Please design the upper plate of a six-legged desk walker. It steadies the tops of the legs' shoulders, each of which pushes sideways with up to 3 N. Heights count from the frame deck; x = y = 0 is the machine's centre.

The plate's underside lies at z 44 and its top at 46.5, where the C-clips go on. Journals of 10.1 mm come up at (±67.5, 0) and (±63.5, ±60.5), and three fixed posts of 10.1 mm at (0, -68) and (±11.5, 71). The posts are 11 mm thick up to z 44, and that step carries the plate. The shoulders under the journals are 15 mm thick and end at z 43.8.

The motor's pulley, 31.4 mm across, or 32 mm over its belt, and centred at z 32.5 ±1.2, turns at y 55.5 to 62.7 and stands through the plate. So does the motor's wall, 23 mm wide at y 50 to 52.5. A switch lever lies at z 38.5, y -49 to -56, and a finger must reach it from above.

Twenty a year, light, no tooling; machine area 220 x 220 mm.

Small side loads at six distant points suit a thin plate with arms. I print it in PLA, 2.5 mm thick and 157 x 40 mm without the arms. It lies on its top face, so the side that people see is smooth and the ribs need no support.

The ribs are 3 mm wide and 2 mm high, under both long edges, and stiffen the plate where its middle is cut open. Each arm has a long slot to save weight.

The holes for journals and posts are 10.5 mm, a running fit. The front post locates the plate; the holes for the two rear posts are 0.8 mm longer, because a print this long shrinks. Underneath, only the journals' holes have a 0.4 mm chamfer. It would open the post holes to 11.3 mm, and the posts' 11 mm steps would enter them: the plate would sit 0.15 mm low and clear the legs' shoulders by 0.05 mm instead of 0.2 mm. So the three post holes keep sharp 10.5 mm edges, which rest on the steps by 0.25 mm a side, at the rear posts on the left and right only.

The rear window is 26 mm wide, from y 48.5 to 64.2. At its highest setting the pulley with its belt is 24.5 mm wide where it enters the plate. The window's lower edge is bevelled by 0.6 mm, so the belt clears it by 1 mm at the nearest point. The window's corners slant by 2 mm, and at the rear ones the pulley's rim clears by only 0.7 mm. The nose window lies over the lever and narrows there from 17 to 11 mm, which lets a fingertip reach it.

CAD program (build123d, mm):

```python
"""Top deck."""

from math import acos, atan2, cos, degrees, pi, radians, sin
from build123d import *

HOLE_D = 10.5
EDGE, ROUND = 0.4, 0.7
DECK_T = 2.5
TOP_Z = 44
TOP_HALF, TOP_NOSE, TOP_WAIST, TOP_TAIL = 20, -77, -20, 80
CORNER_R = 8
TAIL_SLOT = 0.8  # a deck is located by its holes at the nose; those at the tail are this much longer, for the prints' shrinkage
TALL_POSTS = [(0, -68), (-11.5, 71), (11.5, 71)]
ARM_ROOT_R, ARM_END_R = 10, 7.2
ARM_SLOT = [(6, 0, 2.6), (28.5, 0, 1.8)]
RIB_W = 3
TOP_RIB_X, TOP_RIB_H, TOP_RIB_SPAN, TOP_RIB_NOSE = 17.5, 2, (-35, 64), (15, -49)  # under the top deck
BEVEL = 0.6
PULLEY_WINDOW_W, PULLEY_WINDOW_SPAN, PULLEY_WINDOW_CORNER = 26, (48.5, 64.2), 2
VENT_W, VENT_SPAN, VENT_PITCH = 2, (-6.5, 7.5), (4.8, 4)
EYE_HOLE_Y, EYE_HOLE_D, EYE_SLIT = -21.5, 8.4, (20, 3.5)
NOSE_WINDOW_HALF, NOSE_WINDOW_TIP, NOSE_TONGUE_Y, NOSE_TONGUE_R = 12.5, -59.5, -22.5, 14
TRIANGLES = [(0, 23.5, 7, -90), (-4.2, 32.5, 2.6, 90), (4.2, 32.5, 2.6, 90), (0, 38.5, 2.2, -90)]  # x, y, radius, the way it points
MODULE = 1.6
TEETH = 24
LEAD = pi * MODULE
GEAR_R = MODULE * TEETH / 2
WORM_R = 6.3
GEAR_X, GEAR_PITCH = GEAR_R + WORM_R, 42.5
CRANK_R = 11
ROD_L = 100
ROD_HINGE_X = 6.7
ROD_HINGE_Z = 11.4
MIDDLE_SHOULDER, END_SHOULDER = (67.5, 0), (63.5, 60.5)
HIP_Z = 12.5
GUIDE = (5, 27.7)
INNER_L, OUTER_L, ROD_PIN = 70, 78.5, (44.2, 1.2)
TOE_L = 53
TOE_TIP_W = 10
TOE_ANGLE = 45
RIGHT_CRANK, END_TEETH = 190, GEAR_PITCH / LEAD - 7


def polar(length, angle):
    return Vector(length * cos(radians(angle)), length * sin(radians(angle)))


def bearing_of(v):
    return degrees(atan2(v.Y, v.X))


class Leg:
    """One leg at its crank angle. Points are (outward from the shoulder, up from the base deck)."""

    def __init__(self, side, row):
        self.name = {-1: "left ", 1: "right "}[side] + ("front", "middle", "rear")[row + 1]
        self.side = side
        x, y = END_SHOULDER if row else MIDDLE_SHOULDER
        self.shoulder, self.gear = Vector(side * x, row * y), Vector(side * GEAR_X, row * GEAR_PITCH)
        self.arm_length, self.arm_angle = (self.shoulder - self.gear).length, bearing_of(self.shoulder - self.gear)
        self.phase = side * (RIGHT_CRANK + (row * END_TEETH * 360 / TEETH if row else 180))
        self.crank = self.gear + polar(CRANK_R, self.phase)
        self.heading = bearing_of(self.shoulder - self.crank)
        self.hip = Vector(0, HIP_Z)
        self.rod_end = Vector(ROD_HINGE_X - (self.shoulder - self.crank).length, ROD_HINGE_Z)
        self.guide = Vector(GUIDE)
        self.tilt = bearing_of(self.guide - self.rod_end)
        self.rod_pin = self.rod_end + polar(ROD_L, self.tilt)
        span, lever = self.rod_pin - self.hip, Vector(ROD_PIN)
        self.hip_angle = bearing_of(span) + degrees(acos((INNER_L**2 + span.length**2 - lever.length**2) / (2 * INNER_L * span.length)))
        self.knee = self.hip + polar(INNER_L, self.hip_angle)
        self.knee_angle = bearing_of(self.rod_pin - self.knee) - bearing_of(lever)
        self.toe_pin = self.knee + polar(OUTER_L, self.knee_angle)
        self.toe_angle = self.knee_angle - TOE_ANGLE
        self.tip = self.toe_pin + polar(TOE_L, self.toe_angle)
        self.sole = self.tip.Y - TOE_TIP_W / 2 * abs(cos(radians(self.toe_angle)))

    def at(self, point, angle=0, across=0):
        """A place in the leg's plane, with z along its pins."""
        return BODY * Pos(self.shoulder) * Rot(0, 0, self.heading) * Rot(90, 0, 0) * Pos(point.X, point.Y, across) * Rot(0, 0, angle)


LEGS = [Leg(side, row) for side in (-1, 1) for row in (-1, 0, 1)]
DECK_Z = -min(leg.sole for leg in LEGS)
BODY = Pos(0, 0, DECK_Z)


def wrap(circles, less=0):
    """The outline drawn taut round circles (x, y, radius), listed counter-clockwise."""
    discs = [(Vector(x, y), r - less) for x, y, r in circles]
    pairs = list(zip(discs, discs[1:] + discs[:1]))
    ways = [bearing_of(b - a) - degrees(acos((ra - rb) / (b - a).length)) for (a, ra), (b, rb) in pairs]
    edges = []
    for ((a, ra), (b, rb)), before, way in zip(pairs, ways[-1:] + ways, ways):
        edges.append(Edge.make_three_point_arc(*(a + polar(ra, before + (way - before) % 360 * k / 2) for k in range(3))))
        edges.append(Edge.make_line(a + polar(ra, way), b + polar(rb, way)))
    return Face(Wire(edges))


def rims(part, *heights):
    """The edges that lie level at these heights."""
    return [e for e in part.edges() if any(all(abs((e @ t).Z - z) < 1e-4 for t in (0, 0.3, 1)) for z in heights)]


def level_face(part, height):
    return max((f for f in part.faces().filter_by(Plane.XY) if abs(f.center().Z - height) < 1e-4), key=lambda f: f.area)


def outer_rim(part, height):
    """The edges round the outside of the largest level face at that height."""
    return level_face(part, height).outer_wire().edges()


def cut_outs(part, height):
    """The wires round the openings in the largest level face at that height."""
    return level_face(part, height).inner_wires()


def post_holes(posts):
    """A deck's holes for the posts of the one below: round at the nose, drawn out lengthwise at the tail."""
    with BuildSketch(mode=Mode.PRIVATE) as holes:
        for x, y in posts:
            with Locations((x, y)):
                if y < 0:
                    Circle(HOLE_D / 2)
                else:
                    SlotCenterToCenter(TAIL_SLOT, HOLE_D, rotation=90)
    return holes.sketch


def hole_rims(part, height):
    """The edges round the holes for posts and shoulders in the largest level face at that height."""
    return [e for w in cut_outs(part, height) if abs(w.bounding_box().size.X - HOLE_D) < 1e-3 for e in w.edges()]


def arms(outline):
    """One outline for each leg, laid from its gear toward its shoulder."""
    return [wrap(outline(leg)).moved(Location(leg.gear, leg.arm_angle)) for leg in LEGS]


def arm_outline(leg):
    return [(-ARM_ROOT_R, 0, ARM_ROOT_R), (leg.arm_length, 0, ARM_END_R)]


with BuildPart() as deck:
    with BuildSketch(Plane.XY.offset(TOP_Z)) as plan:
        with Locations((0, TOP_WAIST)):
            Rectangle(2 * TOP_HALF, TOP_TAIL - TOP_WAIST, align=(Align.CENTER, Align.MIN))
            fillet(plan.vertices().group_by(Axis.Y)[-1], CORNER_R)
            Ellipse(TOP_HALF, TOP_WAIST - TOP_NOSE)
        add(arms(arm_outline))
        add(arms(lambda leg: ARM_SLOT), mode=Mode.SUBTRACT)
        add(post_holes(TALL_POSTS), mode=Mode.SUBTRACT)
        with Locations(*[leg.shoulder for leg in LEGS]):
            Circle(HOLE_D / 2, mode=Mode.SUBTRACT)
        with Locations((0, sum(PULLEY_WINDOW_SPAN) / 2)):
            window = Rectangle(PULLEY_WINDOW_W, PULLEY_WINDOW_SPAN[1] - PULLEY_WINDOW_SPAN[0], mode=Mode.SUBTRACT)
        chamfer([v for v in plan.vertices() if window.distance_to(v) < 1e-4], PULLEY_WINDOW_CORNER)
        for k in range(-2, 3):
            add(wrap([(k * pitch, y, VENT_W / 2) for pitch, y in zip(VENT_PITCH, VENT_SPAN)]), mode=Mode.SUBTRACT)
        for x, y, radius, way in TRIANGLES:
            with Locations((x, y)):
                RegularPolygon(radius, 3, rotation=way, mode=Mode.SUBTRACT)
        with Locations((0, EYE_HOLE_Y)):
            Circle(EYE_HOLE_D / 2, mode=Mode.SUBTRACT)
            Ellipse(EYE_SLIT[0] / 2, EYE_SLIT[1] / 2, mode=Mode.SUBTRACT)
    extrude(amount=DECK_T)
    with BuildSketch(Plane.XY.offset(TOP_Z)):
        with Locations((0, NOSE_TONGUE_Y)):
            Ellipse(NOSE_WINDOW_HALF, NOSE_TONGUE_Y - NOSE_WINDOW_TIP)
            Circle(NOSE_TONGUE_R, mode=Mode.SUBTRACT)
            Rectangle(2 * TOP_HALF, TOP_TAIL, align=(Align.CENTER, Align.MIN), mode=Mode.SUBTRACT)
    extrude(amount=DECK_T, mode=Mode.SUBTRACT)
    fillet(outer_rim(deck.part, TOP_Z), ROUND)
    holes = hole_rims(deck.part, TOP_Z)
    chamfer([e for w in cut_outs(deck.part, TOP_Z) for e in w.edges() if e not in holes and GeomType.ELLIPSE not in [k.geom_type for k in w.edges()]], BEVEL)
    # Only the shoulders' holes: those for the posts keep sharp edges, which rest on the posts' steps
    chamfer([e for e in hole_rims(deck.part, TOP_Z) if abs(e.center().X) > TOP_HALF], EDGE)
    # A rib along each edge, which bends in with the nose
    with BuildSketch(Plane.XY.offset(TOP_Z)):
        with BuildLine():
            Line(*[(TOP_RIB_X, y) for y in TOP_RIB_SPAN[::-1]])
            TangentArc((TOP_RIB_X, TOP_RIB_SPAN[0]), TOP_RIB_NOSE, tangent=(0, -1))
            offset(amount=RIB_W / 2)
        make_face()
        mirror(about=Plane.YZ)
    extrude(amount=-TOP_RIB_H)
    fillet(rims(deck.part, TOP_Z - TOP_RIB_H), ROUND)

result = deck.part
```
